The white front cover of an indoor robot closes its chest from 347 mm above the floor, where the pair of covers is 588 mm wide, to the neck at 1,140 mm, and meets the rear cover on the robot's mid-plane; 200 are needed a year, with little money for tooling. On the chest, which leans back 8°, it must let through a display gasket of 290 × 498 mm centred 795 mm up and, from that centre, a camera hood of 110 × 36 mm at 284 above and locating keys of 8 × 20 mm at (±177, 100) and (±181, -200), all later hidden by a bonded black surround. A lidar looks out over 494 × 34 mm at the lower edge, a foam ring of 132 mm round the 120 mm neck collar must be pressed by the cut edge, and visitors may push with 30 N.

A smooth cover this size, at 200 a year and with little tooling money, points to vacuum forming: one simple tool, then a router for the openings. White ABS forms well and needs no paint. The wall is 3.2 mm, and the flanks have 2.6° of draft so that the cover leaves its tool.

The surround hides the chest's cut edges, so those openings can be easy: 292 × 500 mm for the gasket, 1 mm clear all round, and 0.6 mm round the camera hood. The key slots are tighter, 0.3 mm a side, because they set where the mounting blocks are bonded. No screw then shows from the front.

The lidar's slot is open at the lower edge, so no thin strip is left under it. The neck hole is 128 mm, and its edge presses 2 mm into the foam. A gap of 0.3 mm to the mid-plane is this cover's half of the seam. A small vent of 36 × 3 mm sits low on the chest.

The model, in FreeCAD:

```python
"""Front shell."""

import FreeCAD as App
import Part
from FreeCAD import Vector
import math

FRONT = -1
SIDES = (-1, 1)


def grown(size, by):
    """A rounded rectangle of width, height and corner radius, larger all round."""
    return size[0] + 2 * by, size[1] + 2 * by, size[2] + by


CUT_PLAY = 0.3
LEAN = 8
SCREEN_Z, CHEST_Y = 795, 195
WALL = 3.2
SEAM = 0.6
SKIN_DRAFT = 2.6


def chest_y(z):
    """How far the flat of the chest, and that of the back, stands from the middle."""
    return CHEST_Y - (z - SCREEN_Z) * math.tan(math.radians(LEAN))


BODY_ROWS = (
    (74, 220, 232, 90, 90), (100, 250, 252, 90, 90), (120, 264, 261, 90, 90), (150, 279, 266, 88, 88),
    (200, 290, 268, 84, 84), (270, 294, 265, 84, 84), (350, 294, chest_y(350), 92, 92), (420, 292, chest_y(420), 108, 112),
    (490, 289, chest_y(490), 127, 125), (560, 285, chest_y(560), 140, 125), (690, 274, chest_y(690), 140, 125),
    (820, 257, chest_y(820), 140, 125), (900, 241, chest_y(900), 140, 123), (980, 219, chest_y(980), 140, 112),
    (1035, 196, chest_y(1035), 140, 96), (1080, 167, 149, 104, 69), (1115, 126, 122, 52, 40),
    (1133, 82, 81, 21, 19), (1145, 32, 32, 10, 10))
WAIST_Z = 347
SHOULDER_Z = 1140
CHEST = App.Placement(Vector(0, -CHEST_Y, SCREEN_Z), App.Rotation(Vector(1, 0, 0), 90 - LEAN))
UPRIGHT = App.Placement(Vector(0, 0, 0), App.Rotation(Vector(1, 0, 0), 90))
SCREEN = (268, 476)
SCREEN_GAP, SCREEN_CORNER = 1, 3
SCREEN_OPENING = grown((*SCREEN, SCREEN_CORNER), SCREEN_GAP)
GASKET_WIDTH = 10
GASKET = grown(SCREEN_OPENING, GASKET_WIDTH)
SCREEN_WINDOW = grown(GASKET, 1)
CAMERA_WINDOW = (104, 30, 8)
CHEST_CAMERA_AT = 284
HOOD_WALL = 3
PANE = grown(CAMERA_WINDOW, HOOD_WALL)
PANE_OPENING = grown(PANE, SEAM)
SLOT_WIDTH, SLOT_HEIGHT, SLOT_CORNER = 494, 34, 6
CHEST_VENT, CHEST_VENT_AT = (36, 3), -388
SHELL_BLOCKS = {"Upper": (184, 100, 28), "Lower": (190, -200, 32)}  # across, up the chest, width
BLOCK_INSET = 7
BLOCK_KEY = (8, 20)
KEY_SLOT = [size + 2 * CUT_PLAY for size in BLOCK_KEY]
NECK_HOLE = 128


def row_at(rows, share):
    """The row at a share of the way up the outline, on curves that never overshoot the given rows."""
    steps = [math.hypot(b[0] - a[0], b[1] - a[1]) for a, b in zip(rows, rows[1:])]
    rates = [[(v - u) / h for u, v in zip(a, b)] for a, b, h in zip(rows, rows[1:], steps)]
    inner = [[2 * p * q / (p + q) if p * q > 0 else 0 for p, q in zip(a, b)] for a, b in zip(rates, rates[1:])]
    slopes = [rates[0], *inner, rates[-1]]
    run, k = share * sum(steps), 0
    while k < len(steps) - 1 and run > steps[k]:
        run, k = run - steps[k], k + 1
    t, h = run / steps[k], steps[k]
    return [(1 + 2 * t) * (1 - t) ** 2 * a + t * (1 - t) ** 2 * h * p + t * t * (3 - 2 * t) * b + t * t * (t - 1) * h * q
            for a, b, p, q in zip(rows[k], rows[k + 1], slopes[k], slopes[k + 1])]


def skin_point(rows, side, share, turn, inset=0):
    """A point of the right flank, from the seam (turn 0) to the flat (turn 90), inset under the surface."""
    z, half, depth, front_flat, rear_flat = row_at(rows, share)
    flat = front_flat if side == FRONT else rear_flat
    lean = max(row[2] for row in rows) * math.tan(math.radians(SKIN_DRAFT))
    sin, cos = math.sin(math.radians(turn)), math.cos(math.radians(turn))
    point = Vector(flat + (half - flat - lean * sin) * cos, side * depth * sin, z)
    if inset:
        up = skin_point(rows, side, share + 0.001, turn) - skin_point(rows, side, share - 0.001, turn)
        along = skin_point(rows, side, share, turn + 0.1) - skin_point(rows, side, share, turn - 0.1)
        normal = up.cross(along)
        normal.normalize()
        point = point + normal * (side * inset)
    return point


def spline(points, start, end):
    """A cubic through points one unit of parameter apart, with the exact tangent vectors at its ends."""
    last = len(points) - 1
    sweep = [(points[0] + start * (1 / 3), 0)]
    for i in range(1, last):
        before = 1 / 4 if i == 1 else 1 / 6
        after = 1 / 4 if i == last - 1 else 1 / 6
        pole, share = sweep[-1]
        pivot = 1 - before - after - before * share
        sweep.append(((points[i] - pole * before) * (1 / pivot), after / pivot))
    poles = [points[-1], points[-1] - end * (1 / 3)]
    for pole, share in reversed(sweep):
        poles.append(pole - poles[-1] * share)
    poles.append(points[0])
    poles.reverse()
    curve = Part.BSplineCurve()
    curve.buildFromPolesMultsKnots(poles, [4] + [1] * (last - 1) + [4], [float(k) for k in range(last + 1)], False, 3)
    return curve.toShape()


def skin(rows, side, inset=0):
    """The front or rear half of a sculpted body, reaching a little past the seam."""
    sections, count = [], 2 * len(rows) + 6
    for k in (0, 0.3, *range(1, count), count - 0.3, count):
        points = [skin_point(rows, side, k / count, turn, inset) for turn in range(-10, 91, 10)]
        if k in (0, count):
            points = [Vector(p.x, p.y, points[5].z) for p in points]
        right = spline(points, points[1] * 2 - points[0] * 1.5 - points[2] * 0.5,
                       Vector(points[-1].x - points[-2].x, 0, 0))
        left = right.mirror(Vector(0, 0, 0), Vector(1, 0, 0))
        left_start, left_end = [Vector(-p.x, p.y, p.z) for p in (points[0], points[-1])]
        sections.append(Part.Wire([right, Part.makeLine(points[-1], left_end),
                                   left, Part.makeLine(left_start, points[0])]))
    return Part.makeLoft(sections, True, False, False, 8)


def window(plane, centres, size, depth):
    """Rounded openings: width, height and corner radius, or a slot of width and height."""
    if len(size) == 3:
        width, height, corner = size
        tool = Part.makeBox(width, height, 2 * depth, Vector(-width / 2, -height / 2, -depth))
        tool = tool.makeFillet(corner, [e for e in tool.Edges if e.BoundBox.ZLength > depth])
    else:
        r = min(size) / 2
        x = max(size) / 2 - r
        outline = Part.Wire([
            Part.makeLine(Vector(-x, -r, -depth), Vector(x, -r, -depth)),
            Part.Arc(Vector(x, -r, -depth), Vector(x + r, 0, -depth), Vector(x, r, -depth)).toShape(),
            Part.makeLine(Vector(x, r, -depth), Vector(-x, r, -depth)),
            Part.Arc(Vector(-x, r, -depth), Vector(-x - r, 0, -depth), Vector(-x, -r, -depth)).toShape()])
        tool = Part.Face(outline).extrude(Vector(0, 0, 2 * depth))
        if size[1] > size[0]:
            tool = tool.rotated(Vector(0, 0, 0), Vector(0, 0, 1), 90)
    return [tool.translated(Vector(x, y, 0)).transformed(plane.toMatrix()) for x, y in centres]


BLOCK_KEYS = [(hand * (x - width / 2 + BLOCK_INSET), y) for x, y, width in SHELL_BLOCKS.values() for hand in SIDES]


def half_shell(bottom, top, gap=SEAM / 2):
    """The front half of the body's wall between two heights."""
    room = Part.makeBox(800, 400, top - bottom, Vector(-400, -400 - gap, bottom))
    return skin(BODY_ROWS, FRONT).common(room).cut(skin(BODY_ROWS, FRONT, WALL))


shell = half_shell(WAIST_Z + SEAM, SHOULDER_Z)
shell = shell.cut(Part.makeCylinder(NECK_HOLE / 2, 20, Vector(0, 0, SHOULDER_Z - 20)))
for tool in (
        window(CHEST, [(0, 0)], SCREEN_WINDOW, 20)
        + window(CHEST, [(0, CHEST_CAMERA_AT)], PANE_OPENING, 20)
        + window(CHEST, BLOCK_KEYS, KEY_SLOT, 25)
        + window(UPRIGHT, [(0, WAIST_Z)], (SLOT_WIDTH, 2 * SLOT_HEIGHT, SLOT_CORNER), 300)
        + window(CHEST, [(0, CHEST_VENT_AT)], CHEST_VENT, 10)):
    shell = shell.cut(tool)

result = shell
Part.show(result)
```
